Inside a drone's battery, six pouch cells lie in a stack of 552 g. Something must keep them pressed toward the front and keep their live tabs away from the circuit board behind. Datum: the cells' rear face, z toward the board.

- Two foam pads, each 12 x 30 mm and 2 mm thick, sit on the cells' rear face; they work when squeezed to 1.5 mm.
- Board: near face at z 6.5 mm, 1.2 mm thick, with parts on that face. Behind it stand two bosses of the battery's cap at x ±23 mm. Two thread-forming screws, 2 x 6 mm, come from the cells' side and must clamp the board too.
- Case inside: 58.8 x 38.2 mm. Flat leads have to pass from the cells to the board above and below this part.
- Insulating and flame-retardant.
- One a battery, 20,000 a year.

A plate 1.2 mm thick starts at z 1.5 mm, which squeezes the pads as asked. It is 57.8 mm wide and nearly fills the case, so no tab can reach round its ends. It is only 30 mm high, the height of the pads, and leaves about 4 mm above and below for the leads.

Two hollow posts reach from the plate to the board. The screws sink into them from the cells' side and bear on a 0.8 mm web at the end. One pair of screws thus holds retainer and board on the cap, and 6 mm screws are long enough. Between plate and board remain 3.8 mm for the board's parts.

PC-ABS of V0 grade insulates and resists flame. Posts and wells taper by 1° and open along one line, so a plain two-part mould makes it.

CAD program (CadQuery, mm):

```python
"""Cell retainer."""

import math
import cadquery as cq

DRAFT = 1.0
CLEAR = 2.3
HEAD_ROOM = 4.3
PACK_W = 61
PACK_FRONT = -44.2
PACK_WALL = 1.1
CELL, CELL_PAD, PAD_FITTED = (55, 128, 5.5), (12, 30, 2), 1.5
RETAINER_T = 1.2
CELLS_Y = PACK_FRONT + 1.2 + PAD_FITTED
CELLS_END = CELLS_Y + CELL[1]
BMS_SIZE, BMS_Y, BMS_SCREWS = (54, 33, 1.2), 94.2, [(23, 0)]
BMS_BACK = BMS_Y - BMS_SIZE[2]
RETAINER_SEAT = 0.8


def pairs(*spots):
    """Each spot and its twin on the other side."""
    return [(s * p[0], *p[1:]) for p in spots for s in (1, -1)]


def posts(spots, d, z0, z1, draft=0.0):
    """Round bosses or holes, d across at z0 and narrowing toward z1 by the draft."""
    height = abs(z1 - z0)
    if not draft:
        return cq.Workplane("XY", origin=(0, 0, z0)).pushPoints(spots).circle(d / 2).extrude(z1 - z0)
    cone = cq.Solid.makeCone(
        d / 2,
        d / 2 - height * math.tan(math.radians(draft)),
        height,
        cq.Vector(0, 0, z0),
        cq.Vector(0, 0, math.copysign(1, z1 - z0)),
    )
    return cq.Workplane("XY").pushPoints(spots).eachpoint(lambda loc: cone.moved(loc), combine=True)


def make_cell_retainer():
    """Presses the cells forward and shields their tabs from the board; it stands on the cap's bosses through the board.

    The cells' rear face, z = 0 in the brief, lies here at z = 86.5 (CELLS_END)."""
    foot = CELLS_END + PAD_FITTED
    screws = pairs(*BMS_SCREWS)
    return (
        cq.Workplane("XY", origin=(0, 0, foot))
        .rect(PACK_W - 2 * PACK_WALL - 1, CELL_PAD[1])
        .extrude(RETAINER_T)
        .edges("|Z")
        .fillet(2)
        .union(posts(screws, 6.6, BMS_BACK, foot + 1, -DRAFT))
        .cut(posts(screws, HEAD_ROOM, BMS_BACK - RETAINER_SEAT, foot, -DRAFT))
        .cut(posts(screws, CLEAR, foot, BMS_BACK))
    )


result = make_cell_retainer()
```
